To keep a desk robot's knee from folding, a tie links the shin to the leg's root and takes up to 14 N of push toward the body. Its outer end turns on a 1.5 mm rivet, 18.2 mm outside the body wall and 11.5 mm above the knee axis, between ears 1.1 mm apart; its inner end lies in a channel 2.8 mm wide inside, with floor 1 mm below that axis and rims 1.7 mm above it, and can enter a hole 8.7 mm inside the wall, 1.2 mm wide in the channel's floor and 1.4 mm in the body below, from 1.9 to 3.9 mm under the axis. A clamp presses from above, the air is dry, and 120 are needed a year.

A 1 mm wire fits between the ears and makes hook, tie and eye in one piece. In compression the 23.7 mm straight would buckle at π² x 193,000 x 0.049 / 23.7² = 166 N, far above 14 N.

Bending governs. The push passes 1.3 mm beside the wire's axis at the eye: 14 x 1.3 / 0.098 = 186 MPa. Another 18 MPa of compression comes on top. The hook is bent harder if the body's hole alone takes the push: its level part, 14 x cos 33° = 11.7 N, then acts halfway down the hook's length in that hole, 3 mm below the top of the bend, and 11.7 x 3 / 0.098 = 358 MPa. Hard-drawn 304 wire yields above 700 MPa, so it bears that, and it needs no plating. Annealed 304 yields at about 210 MPa and must not be used.

All bends lie in one plane, for a simple wire bender. From the hook's tip the wire rises 2.4 mm, turns over, falls at 12° to the channel's floor, then climbs at 33° to the rivet. Both bends have a 1.5 mm centre-line radius. The hook ends 3.6 mm below the knee axis, so 1.7 mm of it stands in the body's hole and takes push and pull. The eye wraps 280° with a 1.6 mm bore, 0.1 mm over the rivet.

The model, in build123d:

```python
"""Tie wire."""

import math
from build123d import *

STRUT_T = 0.6
STRUT_L = 31
STRUT_TOP = 1.7
STRUT_ROOT = (4, 3.3)
RIVET_D = 1.5
PIVOT_D = RIVET_D + 0.1
WIRE_D, WIRE_SLOPE, WIRE_BEND_R, EYE_WRAP = 1, 33, 1.5, 280
HOOK_X = -8.7
HOOK_Z = -3.6
HOOK_RISE = 12
SHIN_SLOPE = 37
TIE_AT = (-17.2, 1.5)
SIN, COS = math.sin(math.radians(SHIN_SLOPE)), math.cos(math.radians(SHIN_SLOPE))
TIE_X, TIE_Z = STRUT_L + TIE_AT[0] * COS + TIE_AT[1] * SIN, TIE_AT[1] * COS - TIE_AT[0] * SIN
EYE_R = (PIVOT_D + WIRE_D) / 2


def wire_runs():
    """The tie wire's straights: the hook, the fall to the strut's floor, the slope to the eye."""
    slope, rise = math.radians(WIRE_SLOPE), math.radians(HOOK_RISE)
    eye_x, eye_z = TIE_X - EYE_R * math.sin(slope), TIE_Z + EYE_R * math.cos(slope)
    dip_z = STRUT_TOP - STRUT_ROOT[1] + STRUT_T + WIRE_D / 2 + WIRE_BEND_R  # centre of the bend that lies on the floor
    climb = (eye_z - dip_z + WIRE_BEND_R * math.cos(slope)) / math.sin(slope)
    dip_x = eye_x - climb * math.cos(slope) - WIRE_BEND_R * math.sin(slope)
    fall = (dip_x - HOOK_X - WIRE_BEND_R - 2 * WIRE_BEND_R * math.sin(rise)) / math.cos(rise)
    return dip_z + fall * math.sin(rise) - 2 * WIRE_BEND_R * math.cos(rise) - HOOK_Z, fall, climb


with BuildPart() as wire:
    with BuildLine():
        at, heading = Vector(HOOK_X, 0, HOOK_Z), Vector(0, 0, 1)
        for run, radius, angle in zip(wire_runs(), (WIRE_BEND_R, WIRE_BEND_R, EYE_R), (90 + HOOK_RISE, -HOOK_RISE - WIRE_SLOPE, EYE_WRAP)):
            start = at + heading * run
            spoke = heading.rotate(Axis.Y, math.copysign(90, -angle)) * radius
            arc = [start - spoke + spoke.rotate(Axis.Y, angle * share) for share in (0, 0.5, 1)]
            Line(at, start)
            ThreePointArc(*arc)
            at, heading = arc[-1], heading.rotate(Axis.Y, angle)
    with BuildSketch(Plane((HOOK_X, 0, HOOK_Z))):
        Circle(WIRE_D / 2)
    sweep()

result = wire.part
```
